- Closes a slot in the rear wall of an instrument's sample chamber. A user opens the slot to lay an optical fibre through it.
- One screwdriver, used from outside, must be enough. The loosened cover must not fall into the chamber, and must be able to clear the whole slot.
- Datum: the slot's centre. The slot is 55 mm wide and 20 mm high, in a 2 mm steel wall whose free top edge is 59 mm above the datum.
- The cover lies on the wall's inner face. The chamber's side walls stand 29 mm to one side and 101 mm to the other.
- The wall has two 4.5 mm holes for M4 screws. One is 12 mm toward the near side wall and 20.5 mm below the datum, the other 25.5 mm toward the far side wall and 16.5 mm above it.
- Outside, a second panel leaves a 2 mm gap behind the wall. Its window, 77 x 51 mm, is centred 7 mm toward the far side wall and 2 mm below the datum.
- Load: its own weight. Indoors, wiped with 70% ethanol.
- 2,000 a year.

A loose cover would drop into the chamber once its screws were out, so this one hangs by itself. Its top is folded into a hook over the wall's edge, reaching about 9 mm down the other side. The user takes out two screws and slides it along.

It is 63 mm wide. Clearing the slot takes 56 mm of travel, and there are 66 mm before the far side wall. A cover wider than 73.5 mm could not clear it.

I use 1.2 mm DC01 steel, laser-cut, bent and powder-coated. In the 2 mm gap behind the wall, that thickness leaves 0.4 mm on each side of the hook before coating. The hook's mouth is 2.4 mm, too narrow for a press brake's punch, so the last bend is closed over a spacer.

Two M4 nuts are pressed into the cover, one below the slot and one above it. Both lie within the outer window, so a screwdriver reaches the screws and no nut has to be held.

The part in FreeCAD (millimetres):

```python
"""Slot cover, placed as in the instrument: x toward the far side wall, y into the chamber, z up.

The slot's centre is at x = 76.5, z = 101, and the wall's inner face at y = 5.2.
"""

import FreeCAD as App
import Part
from FreeCAD import Vector

WELL_X = 112.5
WELL_HALF = 65
THICK, THIN = 2, 1.2
CHASSIS_TOP = 160
DIMPLE_H = 2
REAR = THIN + DIMPLE_H  # outer face of the chassis' rear wall
HATCH = (83.5, 99, 77, 51)
SLOT_SCREWS = [(64.5, 80.5), (102, 117.5)]
CLINCH_HOLE = 5.4


def edges_at(shape, length, z):
    """The edges of a given length whose centres lie at height z."""
    return [e for e in shape.Edges if abs(e.Length - length) < 1e-3 and abs(e.CenterOfMass.z - z) < 1e-3]


web, top = REAR + THICK + THIN / 2, CHASSIS_TOP + THIN
lip = web - 3 * THIN
half = THIN / 2
left, width = WELL_X - WELL_HALF + 0.5, 63
bottom = HATCH[1] - 26

# Section of the bent sheet, with sharp corners
section = [
    (web + half, bottom),
    (web + half, top + half),
    (lip - half, top + half),
    (lip - half, top - 10),
    (lip + half, top - 10),
    (lip + half, top - half),
    (web - half, top - half),
    (web - half, bottom),
]
wire = Part.makePolygon([Vector(left, y, z) for y, z in section + section[:1]])
cover = Part.Face(wire).extrude(Vector(width, 0, 0))

# Bends, outside and inside
cover = cover.makeFillet(half + THIN, edges_at(cover, width, top + half))
cover = cover.makeFillet(half, edges_at(cover, width, top - half))

# Lower corners
cover = cover.makeFillet(3, edges_at(cover, THIN, bottom))

for x, z in SLOT_SCREWS:
    cover = cover.cut(Part.makeCylinder(CLINCH_HOLE / 2, 24, Vector(x, web - 12, z), Vector(0, 1, 0)))

result = cover
Part.show(result)
```
